Pitch control of a drone hangs on this movable rear part of its tailplane. Take the hinge line and the aircraft's middle as datum. A 16 mm tube turns on the hinge line from −590 to +590 and carries the part through ±25 degrees. Bearing eyes of 13 mm radius hold the tube at −560 to −555, −10 to −5 and 555 to 560, in bushes 12 mm long with their middles at −560, −10 and 555; a lever and a collar on the tube fill −24.3 to 4.3. The tailplane is 38.6 mm thick at the hinge, and its skins end 14 mm ahead of it. Rudders pivot 22 mm ahead of the hinge line at ±700, are 231 mm long and swing 25 degrees inward. At 180 km/h the air twists the part with 19 N m. 40 a year, flown in rain.

Low weight behind the hinge matters, and the tube already carries the twist. A solid foam moulding with a hard coat gives the shape, keeps rain out and needs no ribs.

The part is 1,280 mm wide and runs 200 mm aft to a 3 mm edge. Its nose is a half round of the tailplane's own thickness, so the gap to the skins hardly changes as it swings. The tube slides in from the front through an open groove 16.3 mm wide and is glued along its length, which spreads the 19 N m over the foam.

Notches 16 mm deep behind the hinge clear the three bearing eyes by 3 mm. The middle one is wider, from −27.3 to 7.3, for lever and collar. The outer rear corners are cut back on a slant, from 640 mm just behind the hinge to 582 at the trailing edge, so the rudders can swing in.

The part in CadQuery (millimetres):

```python
"""Elevator. x runs aft from the aircraft's nose, y to the right from its middle, z up; the hinge line lies at x = 3990, z = 0."""

import math
import cadquery as cq

BOND = 0.15
SIDES = (-1, 1)  # left, right
LEAD, CHORD, RATIO = 3735, 455, 0.1  # leading edge, chord, thickness ratio
HINGE = 3990
TRAILING_EDGE = 3
TAIL_HINGES = (-560, -10, 555)
ELEVATOR_HALF = (640, 582)
ELEVATOR_TUBE = 590
TORQUE_TUBE = (16, 1.5)
ARM_T = 8
ARM_AT = 6.3
NOTCH_DEPTH = 16


def polar(radius, degrees):
    return radius * math.cos(math.radians(degrees)), radius * math.sin(math.radians(degrees))


def foil_point(w):
    """w runs from -1 at the lower trailing edge through 0 at the nose to 1 at the upper."""
    u = w * w
    half = 5 * RATIO * CHORD * (0.2969 * abs(w) - 0.126 * u - 0.3516 * u ** 2 + 0.2843 * u ** 3 - 0.1036 * u ** 4)  # NACA four-digit thickness
    return LEAD + CHORD * u, math.copysign(half + u * TRAILING_EDGE / 2, w)


def foil_side(up):
    start = math.sqrt((HINGE - LEAD) / CHORD)
    return [foil_point(up * (start + (1 - start) * k / 16)) for k in range(17)]


ELEVATOR_RIBS = list(zip(TAIL_HINGES, ("hinge", "drive", "hinge")))

near, far = ELEVATOR_HALF
lower, upper = (foil_side(up) for up in SIDES)
nose = [(HINGE - x, z) for x, z in (polar(upper[0][1], 90 - 15 * k) for k in range(1, 12))]
front = [upper[0], *nose, lower[0]]

elevator = (
    cq.Workplane("XZ")
    .workplane(offset=-near)
    .spline(lower, parameters=list(range(len(lower))))
    .lineTo(*upper[-1])
    .spline(upper[::-1], parameters=list(range(len(upper))))
    .spline(front, parameters=list(range(len(front))))
    .wire()
    .extrude(2 * near)
)

tube_end = ELEVATOR_TUBE + 2
tube_width = TORQUE_TUBE[0] + 2 * BOND
groove = (
    cq.Workplane("XZ")
    .workplane(offset=-tube_end)
    .center(HINGE - 30, 0)
    .slot2D(60 + tube_width, tube_width)
    .extrude(2 * tube_end)
)
elevator = elevator.cut(groove)

for s, kind in ELEVATOR_RIBS:
    half = ARM_AT + ARM_T + 3 if kind == "drive" else 9
    notch = (
        cq.Workplane("XY")
        .box(60 + NOTCH_DEPTH, 2 * half, 120, centered=(False, True, True))
        .translate((HINGE - 60, s, 0))
    )
    elevator = elevator.cut(notch)

# room for the rudders
rear = LEAD + CHORD + 1
for s in SIDES:
    room = (
        cq.Workplane("XY")
        .polyline([(HINGE, s * (near + 1)), (rear, s * far), (rear, s * (near + 1))])
        .close()
        .extrude(40, both=True)
    )
    elevator = elevator.cut(room)

result = elevator
```
